This is the left front leg of a welded cabinet, and it also houses the mains isolator and a start button. Measure from the middle of its foot: x toward the cabinet's middle, y rearward, z up. It stands on an 80 mm wide sill and carries a side rail whose top is at z = 520; the side panel begins at y = 50. The 19 mm button faces forward at x = 18, z = 477, and its 22 mm nut is tightened from behind with a socket. On the outer side, at y = 5, z = 450, sits a 64 × 120 mm switch plate with 4.5 mm holes 50 mm above and below centre. Behind it are a 43 mm contact block with wires and, at y = 23, z = 415, an earth stud with a 12 mm flange. A 9 mm cord and two thinner wires leave rearward at z = 355. Load is 2,000 N; 200 a year.

A closed tube can carry the cabinet and enclose the switch wiring at once. I choose 80 × 100 × 3 mm S235 tube, sawn to 520 mm and drilled in a jig before welding. It matches the sill's width and fills the depth up to the side panel.

Each opening follows what must pass it:
- 19.5 mm in front for the button, and 32 mm opposite for the socket wrench.
- 50 mm in the outer wall, so that the contact block passes with 3.5 mm to spare all round.
- 18 mm for the earth stud's flange and nut.
- Two 6 mm holes for M4 rivet nuts, since a 3 mm wall gives a poor thread.
- 25 mm at the rear for the cord and wires, with room for a grommet.

The openings crowd together near z = 470, where about 800 mm² of steel remains. The stress is 2,000 / 800 = 2.5 MPa, so no reinforcement is needed.

The model, in FreeCAD:

```python
"""Left leg."""

import FreeCAD as App
import Part
from FreeCAD import Vector

WIDTH = 860
SIDE = WIDTH / 2
DECK_Z, DECK_T, SHIM_T = 690, 14, 1
DECK_UNDER = DECK_Z - DECK_T
FRAME_Z = DECK_UNDER - SHIM_T
SILL_Z, SILL_H = 115, 40
FLOOR_Z = SILL_Z + SILL_H
LEG_W = 80
LEG_D = 100
LEG_X = SIDE - LEG_W / 2
START_X, START_Z = 372, 632
SERVICE_D = 32  # a socket wrench reaches the start button's nut through it
PORT_Y = 55
PORT_Z = 510
ISOLATOR_Z = 605
ISOLATOR_SCREW = 50
ISOLATOR_STUD = (18, -35)
ISOLATOR_WAY_D = 50
CABLE_WAY_D = 25
RIVET_HOLE = {4: 6, 5: 7, 6: 9, 8: 11}
X = Vector(1, 0, 0)
Y = Vector(0, 1, 0)
BOTH = (-1, 1)


def holes(shape, d, points, way, depth):
    return shape.cut([Part.makeCylinder(d / 2, depth, Vector(*p), way) for p in points])


def rounded_bar(width, depth, radius, length):
    bar = Part.makeBox(width, depth, length, Vector(-width / 2, -depth / 2, 0))
    return bar.makeFillet(radius, [e for e in bar.Edges if e.BoundBox.ZLength > length / 2])


def tube(size, wall, length):
    """Rectangular steel tube, EN 10219."""
    outer = rounded_bar(*size, 1.5 * wall, length)
    inner = rounded_bar(size[0] - 2 * wall, size[1] - 2 * wall, 0.5 * wall, length)
    return outer.cut(inner)


def front_leg(side):
    leg = tube((LEG_W, LEG_D), 3, FRAME_Z - FLOOR_Z)
    leg = holes(leg, 19.5, [(side * (START_X - LEG_X), -LEG_D / 2, START_Z - FLOOR_Z)], Y, 3)
    leg = holes(leg, SERVICE_D, [(side * (START_X - LEG_X), LEG_D / 2, START_Z - FLOOR_Z)], -Y, 3)
    return holes(leg, CABLE_WAY_D, [(0, LEG_D / 2, PORT_Z - FLOOR_Z)], -Y, 3)


def make_left_leg():
    leg = front_leg(-1)
    y, z = PORT_Y - LEG_D / 2, ISOLATOR_Z - FLOOR_Z
    leg = holes(leg, ISOLATOR_WAY_D, [(-LEG_W / 2, y, z)], X, 3)
    leg = holes(leg, 18, [(-LEG_W / 2, y + ISOLATOR_STUD[0], z + ISOLATOR_STUD[1])], X, 3)
    return holes(leg, RIVET_HOLE[4], [(-LEG_W / 2, y, z + s * ISOLATOR_SCREW) for s in BOTH], X, 3)


result = make_left_leg()
Part.show(result)
```
